Needed: the deck of a racing quadcopter's body. It clamps four arms from above and carries the electronics. Positions are from its centre, x right, y rear.

- Six M3 press nuts, entered from above at (±10, ±24) and (0, ±24). Shank 4.25 mm, 4.68 over its teeth and 1.5 long; flange 5.56 mm. Their screws are tightened to 0.9 N m.
- Arm roots below reach 6.3 mm round the outer nuts and y = ±29 at the middle. Cover them.
- Two upright strips, 2 mm thick, at x = ±10. Tabs 1.9 mm high enter from below, 8 mm long at y = 0 and 2.4 mm at y = ±17.3. They must stay fast without glue and not stand proud.
- Four M3 board screws from below at (±10, 9) and (±10, -11).
- A hook must reach the battery strap beneath the centre.
- Each arm brings 20 N of upward thrust.
- 1,000 a year, at low cost.

Tabs 1.9 mm high and nut shanks 1.5 mm long both fit within a 2 mm sheet. The sheet is T700 carbon and epoxy plate, woven 0/90, routed from two sides. Phenolic laminate would suit the price but not a racing frame. Its modulus is about 7 GPa and its bending strength about 100 MPa, against about 55 GPa and 600 MPa for woven carbon and epoxy: the deck would flex some eight times as much under the arms' thrust and break at about a sixth of the load in a crash.

The nut holes are 4.2 mm, so the shank's teeth cut into the wall and hold against the tightening torque. The tab slots are 0.03 mm smaller than the tabs in width and length, which grips the strips without glue. Lead-ins of 0.3 mm on the lower face start the tabs, and 0.9 mm drilled corners let their square sides go home.

Board screws get 3.2 mm clearance holes. A 9 mm centre hole admits the hook. Two windows, one toward each end, take out weight. They curve round the middle nuts at 5.2 mm radius, 2.4 mm outside the flange, so the clamped area stays whole.

The ears have a 6.3 mm radius to cover the arm roots, with a 28.4 mm waist between them.

CAD program (CadQuery, mm):

```python
"""Mid plate."""

import math
import cadquery as cq

PLATE_T = 2  # T700 carbon and epoxy plate, woven 0/90
PLATE_EDGE = 0.2  # broken where fingers and wires pass
CLEAR_D = 3.2  # M3 clearance in the plates
CORNERS = [(1, 1), (-1, 1), (-1, -1), (1, -1)]  # rear right, rear left, front left, front right
POST_X, POST_Y = 10, 24  # arm screws and standoffs; a 14 mm nano camera fits between the front pair
STACK_PITCH = 20  # 20 x 20 M3 flight stack
STACK_Y = -1
POSTS = [(a * POST_X, b * POST_Y) for a, b in CORNERS]
LAPS = [(0, POST_Y), (0, -POST_Y)]
STACK = [(a * STACK_PITCH / 2, STACK_Y + b * STACK_PITCH / 2) for a, b in CORNERS]
NUT_HOLE_D = 4.2
LEAD_IN = 0.3
SPINE_X = 10
MID_TAB_L, END_TAB_L = 8, 2.4
END_TAB_Y = 17.3
TAB_GRIP = 0.03  # the tabs are pressed into the mid plate, along and across
TABS = [(-END_TAB_Y, END_TAB_L), (0, MID_TAB_L), (END_TAB_Y, END_TAB_L)]
RELIEF_D, RELIEF_IN = 0.9, 0.3  # drilled in each square inside corner
MOUTH_R = 0.8  # corners of a slot's lead-in
EAR_R = 6.3
WAIST_X, WAIST_Y, WAIST_R = 14.2, 11.5, 28
END_Y, END_X, END_R = 29, 4.4, 6
CENTRE_HOLE_D = 9
WINDOW_R = 1.1
NUT_LAND_R = 5.2  # the windows curve round the middle press nuts


def mirrored(arcs):
    return [(-x, y, r) for x, y, r in reversed(arcs)]


def both_sides(arcs):
    """The whole outline from its right half."""
    return arcs + mirrored([arc for arc in arcs if arc[0]])


def half_turn(arcs):
    return [(-x, -y, r) for x, y, r in arcs]


def tangents(arcs):
    """The straight from each arc to the next, as (start, end)."""
    lines = []
    for (x0, y0, r0), (x1, y1, r1) in zip(arcs, arcs[1:] + arcs[:1]):
        heading = math.atan2(y1 - y0, x1 - x0) + math.asin((r0 - r1) / math.hypot(x1 - x0, y1 - y0))
        nx, ny = math.sin(heading), -math.cos(heading)
        lines.append(((x0 + r0 * nx, y0 + r0 * ny), (x1 + r1 * nx, y1 + r1 * ny)))
    return lines


def profile(arcs):
    lines = tangents(arcs)
    outline = cq.Workplane("XY").moveTo(*lines[0][0])
    for (_, end), (following, _) in zip(lines, lines[1:] + lines[:1]):
        outline = outline.lineTo(*end).tangentArcPoint(following, relative=False)
    return outline.close()


def reliefs(slots):
    return [(x + a * (width / 2 - RELIEF_IN), y + b * (length / 2 - RELIEF_IN)) for x, y, width, length in slots for a, b in CORNERS]


BODY_OUTLINE = both_sides([
    (END_X, -END_Y - END_R, -END_R),
    (POST_X, -POST_Y, EAR_R),
    (WAIST_X + WAIST_R, -WAIST_Y, -WAIST_R),
    (WAIST_X + WAIST_R, WAIST_Y, -WAIST_R),
    (POST_X, POST_Y, EAR_R),
    (END_X, END_Y + END_R, -END_R),
])
BODY_WINDOW = both_sides([(0, 14.5, WINDOW_R), (2, 18, WINDOW_R), (*LAPS[0], -NUT_LAND_R)])
BODY_WINDOWS = [BODY_WINDOW, half_turn(BODY_WINDOW)]
TAB_SLOTS = [(side * SPINE_X, y, PLATE_T - TAB_GRIP, length - TAB_GRIP) for side in (-1, 1) for y, length in TABS]


def slot_cutter(slots):
    """The slots that take the stiffeners' tabs, with their corner reliefs."""
    cutter = cq.Workplane("XY")
    for x, y, width, length in slots:
        cutter = cutter.moveTo(x, y).rect(width, length)
    return cutter.extrude(PLATE_T).pushPoints(reliefs(slots)).circle(RELIEF_D / 2).extrude(PLATE_T)


def slot_mouths(slots):
    """What the lead-ins of those slots take out of a plate that lies on z = 0."""
    mouths = cq.Workplane("XY")
    for x, y, width, length in slots:
        mouths = mouths.moveTo(x, y).rect(width + 2 * LEAD_IN, length + 2 * LEAD_IN)
    return (
        mouths.extrude(2 * LEAD_IN, both=True)
        .edges("|Z").fillet(MOUTH_R)
        .faces(">Z").edges().chamfer(2 * LEAD_IN)
    )


plate = (
    profile(BODY_OUTLINE).extrude(PLATE_T)
    .faces("|Z").edges().chamfer(PLATE_EDGE)
    .cut(slot_mouths(TAB_SLOTS))
    .cut(slot_cutter(TAB_SLOTS))
)
for window in BODY_WINDOWS:
    plate = plate.cut(profile(window).extrude(PLATE_T))

result = (
    plate.faces(">Z").workplane(origin=(0, 0, 0))
    .pushPoints([(0, 0)]).hole(CENTRE_HOLE_D)
    .pushPoints(POSTS + LAPS).hole(NUT_HOLE_D)
    .pushPoints(STACK).hole(CLEAR_D)
)
```
